We need a bearing housing for an idler pulley that never has to be adjusted. It sits in a 26 bore through a 12 mm aluminium plate. All distances count from the plate's front face.

The belt pulls with 120 N, centred 27 in front, at 4,800 rpm. The spindle runs in a 6000 bearing (10 × 26 × 8) whose front face is 12 in front, and a 698 (8 × 19 × 6) whose rear face is 20 behind. The inner rings turn and are pressed on the spindle; the outer rings stand still. Between them the bearings must hold the spindle both ways along its axis. Nothing may project more than 12 in front, since the spindle's collar starts right there.

Behind the plate there is room for a standard KM5 lock nut, M25 × 1.5. The workshop is dry. We need 150 a year.

The pulley overhangs, so the front bearing works hardest. With bearing centres at 8 in front and 17 behind, it carries 120 × 44/25 = 211 N and the rear one 91 N. That is why the larger bearing is in front.

The housing is turned from free-cutting steel and blackened, and both seats are ground in one holding so that they share an axis. The outer rings stand still and may slide in. Each seat ends in a shoulder, and each shoulder takes thrust one way. The rear seat is 0.05 deeper than its bearing for end play.

A flange 48 across and 4 thick sits on the plate's face, with a nose of 32 round the front bearing. Behind it a 25.95 shank fills the bore for 9 mm. A relief groove takes up the last 3 mm inside the plate, and the M25 × 1.5 thread is full from the plate's back on, so the lock nut can pull tight against it.

The model, in OpenSCAD:

```openscad
// Pulley housing. For the top pulley; locked from behind by a KM5 nut.

$fn = 96;
eps = 0.01;

KM5_BORE = 25;
KM_PITCH = 1.5;
// ISO 15
B698_OUTSIDE = 19;
B698_WIDE = 6;
B6000_OUTSIDE = 26;
B6000_WIDE = 8;
HEAD_T = 12;
CARTRIDGE_SEAT = 26;
CARTRIDGE_W = [-20, 12];
NOSE_W = CARTRIDGE_W[1];
FRONT_BEARING_W = NOSE_W - B6000_WIDE;  // the 6000 sits close behind the overhung pulley
HOUSING_FLANGE = [48, 4];
HOUSING_NOSE = 32;
SEAT_END = 3 - HEAD_T;
SEAT_PLAY = 0.05;
END_PLAY = 0.05;
SHOULDER_698 = 17;
REAR_EDGE = 1;
NOSE_EDGE = 0.4;


module bore(d, z0, z1) {
    translate([0, 0, z0]) cylinder(d = d, h = z1 - z0);
}

// Revolves a closed profile of [diameter, z] about z.
module turned(profile) {
    rotate_extrude() polygon([for (p = profile) [p[0] / 2, p[1]]]);
}

// The groove in which a thread ends, from the thread up to the shoulder.
function relief(d, shoulder, pitch) =
    let (root = d - 1.4 * pitch)
    [[d, shoulder - 2 * pitch], [root, shoulder - 1.3 * pitch], [root, shoulder]];

// For a 6000 in the nose and a smaller bearing at the rear; each takes the thrust one way.
module bearing_seats(rear, outside, wide, shoulder) {
    bore(shoulder, rear - eps, NOSE_W + eps);
    bore(outside, rear - eps, rear + wide + END_PLAY);
    bore(B6000_OUTSIDE, FRONT_BEARING_W, NOSE_W + eps);
}

module housing_body() {
    rear = CARTRIDGE_W[0];
    seat = CARTRIDGE_SEAT - SEAT_PLAY;
    turned(concat(
        [[0, rear], [KM5_BORE - 2 * REAR_EDGE, rear], [KM5_BORE, rear + REAR_EDGE]],
        relief(KM5_BORE, SEAT_END, KM_PITCH),
        [
            [seat, SEAT_END],
            [seat, 0],
            [HOUSING_FLANGE[0], 0],
            HOUSING_FLANGE,
            [HOUSING_NOSE, HOUSING_FLANGE[1]],
            [HOUSING_NOSE, NOSE_W - NOSE_EDGE],
            [HOUSING_NOSE - 2 * NOSE_EDGE, NOSE_W],
            [0, NOSE_W]
        ]
    ));
}

difference() {
    housing_body();
    bearing_seats(CARTRIDGE_W[0], B698_OUTSIDE, B698_WIDE, SHOULDER_698);
}
```
